Body of an ion detector on the outside of a satellite. Origin: middle of its footprint on the deck, in mm.

- Deck: M5 threads at (±69, ±51), reached from above through the lid.
- Collimator: 0.7 kg, 110 long, on an M30x1.5 thread. It looks out along +x, 40 above the deck.
- Detector: 50 across and 60 long on that axis. Its holder takes M5 screws at (37, ±36).
- Circuit board: 50 by 60, centred at (-24, 0), on four M3 screws 40 by 50 apart, with 6 free beneath it.
- Cable socket: M10x1 on the -y side, at x = -24, 32 up.
- Lid: 9 thick, located and screwed down before mounting.
- Shielding: at least 2 g/cm² all round. Launch: 6 g.
- Two a year.

For two a year I mill a tray from solid 6061: no seams below the lid, and no tooling. Walls and floor are 9 mm, which is 2.4 g/cm², and the wall has room for a thread of six turns for the collimator.

The outside is 160 by 124 by 72 mm. The detector's top comes to 65 mm, so it clears the lid, and its 60 mm length fits in front of the board with 6 mm between them.

The pocket's corners have a 26 mm radius. That leaves metal for the long deck screws, which run inside the corners and not in outside lugs. Their holes are 10 mm wide down to 30 mm above the deck, so only the last 30 mm is drilled at 5.5. The wall left beside the wide part is 2.9 mm.

Four 6 mm bosses lift the board. The holder's M5 threads go through the floor. Four M4 threads and two 4 mm dowel holes in the rim take the lid.

CAD program (build123d, mm):

```python
"""Ion housing."""

from build123d import *

CLEAR = {3: 3.4, 4: 4.5, 5: 5.5, 6: 6.6, 8: 9}  # ISO 273 clearance holes
PITCH = {3: 0.5, 4: 0.7, 5: 0.8, 6: 1, 8: 1.25, 10: 1, 12: 1, 20: 1.5, 30: 1.5}  # fine pitch from M10
COUNTERBORE = 10
SHIELD = 9
FRAME = (360, 260, 50, 30)
ION = (160, 124, 72, 26)
BOX_INSET = 11
BOX_SEAT = 30
BOSS_D = 10
BOSS_H = 6
BOARD = (233, 160)
SMALL_BOARD = (50, 60)
BOARD_INSET = 5
CLOSURE_INSET, CLOSURE_SEAT, BOX_DOWEL, BOX_DOWEL_DEPTH = (25, 6.5), (7.5, 8), 4, 7  # each box is dowelled and screwed shut before it is mounted
SOCKET_THREAD, SMALL_THREAD, SOCKET_L, SOCKET_Z = 20, 10, 42, 32
HOOD_THREAD = 30
HOLDER_X = 37
UP, DOWN = (Align.CENTER, Align.CENTER, Align.MIN), (Align.CENTER, Align.CENTER, Align.MAX)


def corners(x, y, at=(0, 0)):
    return [(at[0] + i * x, at[1] + j * y) for i in (-1, 1) for j in (-1, 1)]


def box_feet(size):
    """A screw in each corner; the frames have two more in their long walls."""
    return corners(size[0] / 2 - BOX_INSET, size[1] / 2 - BOX_INSET) + [(0, s * (size[1] / 2 - BOX_INSET)) for s in (-1, 1) if size == FRAME]


def closure_screws(size):
    return corners(size[0] / 2 - CLOSURE_INSET[0], size[1] / 2 - CLOSURE_INSET[1])


def box_dowels(size):
    return corners(size[0] / 2 - CLOSURE_INSET[1], size[1] / 2 - CLOSURE_INSET[0])[::3]


def aperture_z(size):
    return size[2] / 2 + 4


def board_holes(size, at=(0, 0)):
    """A screw in each corner; a large board has one in the middle of each edge and one in its centre too."""
    x, y = size[0] / 2 - BOARD_INSET, size[1] / 2 - BOARD_INSET
    return corners(x, y, at) + [(-x, 0), (x, 0), (0, -y), (0, 0), (0, y)] * (size == BOARD)


def small_board_at(size):
    return SHIELD + 22 + SMALL_BOARD[0] / 2 - size[0] / 2, 0


HOLDER_FEET = [(0, -36), (0, 36)]


def socket_way(size):
    """Where an instrument's cable goes through the deck, beside its socket."""
    return small_board_at(size)[0], -size[1] / 2 - SOCKET_L - 26


def top(z):
    return Plane.XY.offset(z)


def bottom(z):
    """Looks down from height z; its points are still given as (x, y) of the piece."""
    return Plane(origin=(0, 0, z), x_dir=(1, 0, 0), z_dir=(0, 0, -1))


def facing(axis, at):
    """The face of a piece that looks along "+X", "-X", "+Y" or "-Y" and lies at that coordinate."""
    way = Vector(*[(1 if axis[0] == "+" else -1) * (axis[1] == c) for c in "XYZ"])
    return Plane(origin=[at * (axis[1] == c) for c in "XYZ"], z_dir=way)


def on_face(face, point):
    """A point of the face, given by the two coordinates of the piece that vary on it."""
    normal, (u, v) = face.z_dir, point
    origin = (face.origin.X, u, v) if abs(normal.X) > 0.5 else (u, face.origin.Y, v) if abs(normal.Y) > 0.5 else (u, v, face.origin.Z)
    return Plane(origin=origin, z_dir=normal).location


def holes(face, points, d, depth, lead_in=0):
    with Locations(*[on_face(face, p) for p in points]):
        Cylinder(d / 2, depth, align=DOWN, mode=Mode.SUBTRACT)
        if lead_in:
            Cone(d / 2, d / 2 + lead_in, lead_in, align=DOWN, mode=Mode.SUBTRACT)


def tapped(face, points, d, depth):
    """Blind tapped holes; the tap drill goes three pitches deeper."""
    holes(face, points, d, depth)
    holes(face, points, d - PITCH[d], depth + 3 * PITCH[d])


def plate(length, width, radius, z=0, at=((0, 0),)):
    with BuildSketch(top(z)) as sketch:
        with Locations(*at):
            RectangleRounded(length, width, radius)
    return sketch.sketch


def housing(size, board=(), socket=None, aperture=False, floor_taps=(), coax=()):
    """A tray with shielding walls and floor; long screws go through its walls to the panel. Frames stack, and are closed by screws from below."""
    length, width, high, corner = size
    with BuildPart() as part:
        extrude(plate(length, width, BOX_INSET), amount=high)
        with BuildSketch(top(SHIELD)) as pocket:
            RectangleRounded(length - 2 * SHIELD, width - 2 * SHIELD, corner)
            if size == FRAME:
                with Locations(*box_feet(size)[4:]):
                    Circle(BOX_INSET, mode=Mode.SUBTRACT)
                fillet([v for v in pocket.vertices() if abs(v.X) < BOX_INSET and abs(abs(v.Y) - width / 2 + SHIELD) < 0.01], 10.5)
        extrude(amount=high, mode=Mode.SUBTRACT)
        holes(top(high), box_feet(size), CLEAR[5], high)
        holes(top(high), box_dowels(size), BOX_DOWEL, BOX_DOWEL_DEPTH)
        if size == FRAME:
            holes(top(high), closure_screws(size), CLEAR[4], high)
            holes(bottom(0), closure_screws(size), *CLOSURE_SEAT)
            holes(bottom(0), box_dowels(size), BOX_DOWEL + 0.1, BOX_DOWEL_DEPTH)
        else:
            holes(top(high), box_feet(size), COUNTERBORE, high - BOX_SEAT)
            tapped(top(high), closure_screws(size), 4, 13)
        if board:
            with Locations(*[(x, y, SHIELD) for x, y in board]):
                Cylinder(BOSS_D / 2, BOSS_H, align=UP)
            tapped(top(SHIELD + BOSS_H), board, 3, 8)
        if floor_taps:
            holes(top(SHIELD), floor_taps, 5, SHIELD)
        holes(socket[0], [(socket[1], SOCKET_Z)], SOCKET_THREAD if size == FRAME else SMALL_THREAD, SHIELD)
        if coax:
            holes(socket[0], [(y, SOCKET_Z) for y in coax], SMALL_THREAD, SHIELD)
        if aperture:
            holes(facing("+X", length / 2), [(0, aperture_z(size))], HOOD_THREAD, SHIELD)
    return part.part


size = ION
aperture = True
floor_taps = [(HOLDER_X + x, y) for x, y in HOLDER_FEET]

result = housing(size, board_holes(SMALL_BOARD, small_board_at(size)), (facing("-Y", -size[1] / 2), socket_way(size)[0]), aperture, floor_taps)
```
